Behind each upright seam in the upper front of a tall cabinet, something must carry the edges of the cover panels on both sides of the seam and a share of a control console, about 40 kg in all. Heights are from the floor, sideways sizes from the seam.

- Three cross beams have M8 threads on the seam line at 2,000, 3,578.8 and 5,157.6 mm.
- The panels' seat lies 20 mm in front of the beams and must stay clear of screw heads there.
- The console is fixed with M4 screws 26 mm to each side, at 1,754 mm, and the panels likewise at 2,068, 2,614, 3,134, 3,654, 4,174 and 4,694 mm.
- A terminal block needs M4 on the seam line at 1,577 and 1,723 mm.
- The roof is at 5,197 mm.
- Indoors; 120 a year.

The gap between beams and panels is 20 mm, so an 80 × 20 × 4 mm hollow section fills it exactly and needs no packing. Its 80 mm width puts both rows of M4 screws, 26 mm from the seam, on the flat of the front wall, and the 4 mm wall takes their threads directly.

The M8 heads must not stand on the panel seat. I drill 16.5 mm through the front wall and only 9 mm through the rear one, so each head drops in and clamps the rear wall. An 8 mm high head fits the 12 mm inside.

The tube runs from 1,560 to 5,192.6 mm. That takes in the terminal block at the bottom and stays below the roof. S235 tube is sawn to length and drilled. Both pieces get the same holes, so they are interchangeable.

The part in build123d (millimetres):

```python
"""Upper mullion."""

from build123d import *

HEIGHT = 5200
ROWS = 10
GAP = 2
ROW = HEIGHT / ROWS
PANEL_T = 1.2
EAR_IN = 25
EAR_SCREW = 14
SCREW_D = 4
EDGE_UP = 60
PANEL_H = ROW - GAP
MULLION_EAR = EAR_IN + GAP / 2
COUNTER_Z = 855
CONSOLE_Z = 1330
COUNTER_H = 155
CONSOLE_H = 410
APRON_TOP, CONSOLE_TOP = COUNTER_Z - COUNTER_H - GAP, CONSOLE_Z + CONSOLE_H
BEAM = 80
MULLION = (80, 20)
WALL = 4
FRAME_TOP = HEIGHT - 2 * PANEL_T
HEADER_Z = 2000
MIDDLE_Z = 3578.8
TOP_Z = FRAME_TOP - BEAM / 2
MULLION_START = (40, 1560)
SIDES = (1, -1)
Y = Vector(0, 1, 0)
Z = Vector(0, 0, 1)
UP = (Align.CENTER, Align.CENTER, Align.MIN)


def at(origin, z=Z, x=None):
    return Plane(origin=origin, z_dir=z, x_dir=x).location


def drill(points, along, diameter, depth, mode=Mode.SUBTRACT):
    with Locations(*[at(p, along) for p in points]):
        Cylinder(diameter / 2, depth, align=UP, mode=mode)


def about(middle, width):
    return middle - width / 2, middle + width / 2


def hollow_section(w, h, wall, span, plane=Plane.XY):
    """EN 10210 tube, outside corner radius 1.5 walls."""
    with BuildSketch(plane.offset(span[0])) as section:
        RectangleRounded(w, h, 1.5 * wall)
        RectangleRounded(w - 2 * wall, h - 2 * wall, wall / 2, mode=Mode.SUBTRACT)
    extrude(section.sketch, span[1] - span[0])


ROW_SCREWS = [k * ROW + EAR_SCREW for k in range(1, ROWS)]
UNDER_SCREWS = [k * ROW + GAP - EAR_SCREW for k in range(1, ROWS)]
EDGE_SCREWS = [z for k in range(ROWS) for z in about(k * ROW + GAP + PANEL_H / 2, PANEL_H - 2 * EDGE_UP)]
OPENING_SCREWS = [z + EAR_SCREW for z in (APRON_TOP, COUNTER_Z, CONSOLE_Z - GAP, CONSOLE_TOP)]
FRONT_SCREWS = [*EDGE_SCREWS[:2], *OPENING_SCREWS, UNDER_SCREWS[3], *ROW_SCREWS[4:]]


def mullion(span, beams, screws):
    """Its bolts go through the rear wall only, so that their heads lie inside."""
    front = -MULLION[1] / 2
    with BuildPart() as part:
        hollow_section(*MULLION, WALL, span)
        drill([(0, front, z) for z in beams], Y, 16.5, WALL)
        drill([(0, -front, z) for z in beams], -Y, 9, WALL)
        for x, z, d in screws:
            drill([(x, front, z)], Y, d, WALL)
    return part.part


JUNCTION_Z = 1650
JUNCTION = (50, 130, 40)

screws = [(s * MULLION_EAR, z, SCREW_D) for s in SIDES for z in FRONT_SCREWS if z > CONSOLE_TOP]

result = mullion((MULLION_START[1], FRAME_TOP - 5), (HEADER_Z, MIDDLE_Z, TOP_Z), screws + [(0, z, SCREW_D) for z in about(JUNCTION_Z, JUNCTION[1] + 16)])
```
